- Needed: 1,000 a year, at low cost, for a small quadcopter frame used outdoors.
- The part clamps four arm roots from the controller's side and ties them together.
- Datum: frame centre, on the face against the arms. The arms point along the diagonals of x and y.
- M2 screws come through from the arm side at (±15.25, ±15.25), (±18.03, 0) and (0, ±18.03) mm. Nuts 4 mm across flats press on the other face with 500 N each; their washer face may be as small as 3.07 mm.
- The screws leave at most 1.9 mm for this part.
- A battery strap crosses the centre along x or y. Keep two crossing bands open, each 12 mm wide and 26 mm long.
- Each arm brings a bending moment of 139 N mm at its corner screw.
- It must not conduct, and may weigh 1.8 g.

Eight nuts need firm seats round a large hole, within 1.8 g. A ring of 1.5 mm phenolic laminate weighs about 720 mm² × 1.5 mm × 1.4 g/cm³ = 1.5 g and insulates. Glass-epoxy would come to 2.0 g.

The opening is a rounded octagon, 31 mm across towards the mid-side screws. It clears the strap in both directions and stops 15.5 mm from the centre. A nut's corner comes no nearer than 15.7 mm, so every nut sits fully on the plate.

Outside, a crown surrounds each mid-side screw and an ear each corner screw. Scallops remove material between them and leave the ring about 5.2 mm wide.

The nut face keeps plain 2.2 mm holes. Even the smallest nut then presses with 500/3.6 = 139 MPa, against some 250 MPa for the laminate. The arm face has 0.3 mm lead-ins, so the plate finds all eight screw points. Routing takes one set-up, and tumbling breaks the edges. Strength at the mid-side holes, where 3.8 mm of width remains, is to be tested.

The model, in FreeCAD:

```python
"""Ring plate. The nut face is at z = 0; the brief's datum, the face against the arms, is at z = PLATE_T."""

import FreeCAD as App
import Part
from FreeCAD import Vector
from math import cos, radians, sin, sqrt, tan

ARMS = 4
ARM_ANGLE = 45
PLATE_T = 1.5
CORNER_SQUARE = 30.5
BOARD_SQUARE = 25.5  # the 25.5 x 25.5 M2 pattern of all-in-one flight controllers, set as a diamond
CORNER_R = CORNER_SQUARE / sqrt(2)
POST_R = BOARD_SQUARE / sqrt(2)
SCREW_HOLE_D = 2.2  # ISO 273 fine for M2
LEAD_IN = 0.3
LEAD_IN_ANGLE = 90
CROWN_REACH = 21.5
CROWN_R = 9
CROWN_ANGLE = 31
SCALLOP_X = 10.8
SCALLOP_R = 2.5
EAR_SHOULDER = (13.6, 18.9)
EAR_CORNER = 18.1
EAR_R = 1.5
ROOF_PEAK = 16
ROOF_ANGLE = 25
ROOF_R = 5
SIDE_ANGLES = [k * 360 / ARMS for k in range(ARMS)]
ARM_ANGLES = [ARM_ANGLE + angle for angle in SIDE_ANGLES]


def turned(point, angle):
    """A point of the XY plane, turned about the frame's centre."""
    x, y = point
    return App.Rotation(Vector(0, 0, 1), angle).multVec(Vector(x, y, 0))


def all_round(corners):
    """The (point, radius) corners of one side, repeated on every side."""
    return [(turned(point, angle), radius) for angle in SIDE_ANGLES for point, radius in corners]


def rounded_polygon(corners):
    """A face through (point, radius) corners, counter-clockwise; a radius of 0 stays sharp."""
    bends = []
    for i, (point, radius) in enumerate(corners):
        back = (corners[i - 1][0] - point).normalize()
        ahead = (corners[(i + 1) % len(corners)][0] - point).normalize()
        half = back.getAngle(ahead) / 2
        setback = radius / tan(half)
        middle = point + (back + ahead).normalize() * (radius / sin(half) - radius)
        bends.append((point + back * setback, middle, point + ahead * setback))

    edges = []
    for i, (start, middle, end) in enumerate(bends):
        edges.append(Part.LineSegment(bends[i - 1][2], start).toShape())
        if corners[i][1]:
            edges.append(Part.Arc(start, middle, end).toShape())
    return Part.Face(Part.Wire(edges))


CORNER_HOLES = [turned((CORNER_R, 0), angle) for angle in ARM_ANGLES]
POST_HOLES = [turned((POST_R, 0), angle) for angle in SIDE_ANGLES]
PLATE_HOLES = CORNER_HOLES + POST_HOLES


def plate_outline():
    """The scalloped outline: a crown at each mid-side screw, an ear at each corner screw."""
    peak = CROWN_REACH + CROWN_R * (1 / cos(radians(CROWN_ANGLE)) - 1)
    scallop_y = peak - SCALLOP_X * tan(radians(CROWN_ANGLE))
    shoulder_x, shoulder_y = EAR_SHOULDER
    return rounded_polygon(all_round([
        ((EAR_CORNER, EAR_CORNER), EAR_R),
        ((shoulder_x, shoulder_y), EAR_R),
        ((SCALLOP_X, scallop_y), SCALLOP_R),
        ((0, peak), CROWN_R),
        ((-SCALLOP_X, scallop_y), SCALLOP_R),
        ((-shoulder_x, shoulder_y), EAR_R),
    ]))


def ring_opening():
    """The rounded octagon that the four roofs make."""
    corner = ROOF_PEAK / (1 + tan(radians(ROOF_ANGLE)))
    return rounded_polygon(all_round([((corner, corner), ROOF_R), ((0, ROOF_PEAK), ROOF_R)]))


def screw_hole(spot):
    """A through hole with its lead-in at z = PLATE_T."""
    radius = SCREW_HOLE_D / 2
    depth = LEAD_IN / tan(radians(LEAD_IN_ANGLE / 2))
    hole = Part.makeCylinder(radius, PLATE_T + 2, spot - Vector(0, 0, 1))
    lead_in = Part.makeCone(radius, radius + LEAD_IN, depth, spot + Vector(0, 0, PLATE_T - depth))
    return hole, lead_in


outline, opening = plate_outline(), ring_opening()
thickness = Vector(0, 0, PLATE_T)
plate = outline.extrude(thickness).cut(opening.extrude(thickness))
for spot in PLATE_HOLES:
    hole, lead_in = screw_hole(spot)
    plate = plate.cut(hole).cut(lead_in)

result = plate
Part.show(result)
```
